- Fixed half of a hinge. Two of these, 380 mm apart in height, carry the inner glass door of an incubator.
- Datum: the vertical hinge axis, 28 mm in front of the cabinet's flat steel frame.
- The moving half is 44 mm high and rests on a 0.8 mm washer. A 4 mm pin runs through both halves; its retaining clips are 52.2 mm apart.
- Fully open, at 180°, the glass lies 12 mm in front of the axis.
- The frame is free for 9 mm on the gasket's side of the axis and 12 mm on the other.
- For each bracket the frame has two pressed-in M4 nuts, straight behind the axis, 10 mm above and below the bracket's middle.
- The door weighs 7 kg, with its centre 344 mm from the axis. One bracket may take all 69 N of weight; each also takes 69 x 344 / 380 = 62 N horizontally.
- Gas pressure adds 45 N outward per bracket with the door shut.
- It is wiped with ethanol and sits near surfaces at 150 °C for 2 h at a time.
- 3,000 pieces a year.

Two lugs have to hold a pin 28 mm off a flat frame, so the simplest bracket is a U: one strip of 304, laser cut and bent twice. It needs no weld and no coating that heat or ethanol could harm. Tumbling takes off the sharp edges, and the part is then passivated.

The lugs are 45.6 mm apart inside. That takes the 44 mm hinge half and its washer and leaves 0.8 mm of play. Outside they measure 51.6 mm, which fits between the pin's clips.

The thickness comes from the weight on the lower lug. With a strip 16 mm wide and 3 mm thick, 69 N at 26.5 mm gives 69 x 26.5 / (16 x 3² / 6) = 76 MPa at the bend, against a yield of about 210. At 2 mm it would be about 175 MPa, too near for a door that people pull on.

The lugs end 8 mm beyond the axis, so the open glass stays at least 4 mm clear of them. The pin holes are 4.25 mm, and two M4 screws hold the base.

The part in build123d (millimetres):

```python
"""Glass bracket. Its base lies on the frame's face, z = 0; y points up, and the hinge axis runs along y at z = 28."""

from build123d import *

PIVOT_Y = -28
PIVOT_D = 4
STRAP_W = 44
LUG_W = 16
LUG_GAP = 0.8
CLAMP_PITCH = 20
BRACKET_T = 3
BRACKET_W = STRAP_W + 2 * (LUG_GAP + BRACKET_T)
CUT = Mode.SUBTRACT


def drill(places, d, reach=5):
    with Locations(*places):
        Cylinder(d / 2, 2 * reach, mode=CUT)


def bent(t, corners):
    """The section of a sheet t thick that lies to the left of these square corners; inside radius t."""
    right = [Vector(c) for c in corners]
    steps = [Vector(0, 0, t).cross((b - a).normalized()) for a, b in zip(right, right[1:])]
    left = [p + a + b for p, a, b in zip(right, [Vector(), *steps], [*steps, Vector()])]
    with BuildSketch(mode=Mode.PRIVATE) as section:
        with BuildLine():
            Polyline(*right, *left[::-1], close=True)
        make_face()
        for k, (a, b) in enumerate(zip(steps, steps[1:]), 1):
            inside, outside = (left[k], right[k]) if a.cross(b).Z > 0 else (right[k], left[k])
            for corner, radius in ((inside, t), (outside, 2 * t)):
                fillet(section.vertices().sort_by_distance(corner)[0], radius)
    return section.sketch


def channel(width, deep, t, lip=0):
    """A U that opens to +y, with lips that turn in, or out if negative."""
    half = [(width / 2, 0), (width / 2, deep)] + [(width / 2 - lip, deep)] * bool(lip)
    return bent(t, [(-x, y) for x, y in half[::-1]] + half)


def clevis(width, foot, t):
    """A U of strap that stands on z = foot, with the pivot's holes in its lugs."""
    with BuildPart(mode=Mode.PRIVATE) as part:
        extrude(Pos(0, 0, foot) * (Plane.YZ * channel(width, LUG_W / 2 - PIVOT_Y - foot, t)), LUG_W / 2, both=True)
        fillet(part.edges().filter_by(Axis.Y).group_by(Axis.Z)[-1], LUG_W / 2 - 2)
        drill([Pos(0, 0, -PIVOT_Y) * Rot(90, 0, 0)], PIVOT_D + 0.25, width)
    return part.part


with BuildPart() as part:
    add(clevis(BRACKET_W, 0, BRACKET_T))
    drill([Pos(0, s * CLAMP_PITCH / 2) for s in (-1, 1)], 4.5)

result = part.part
```
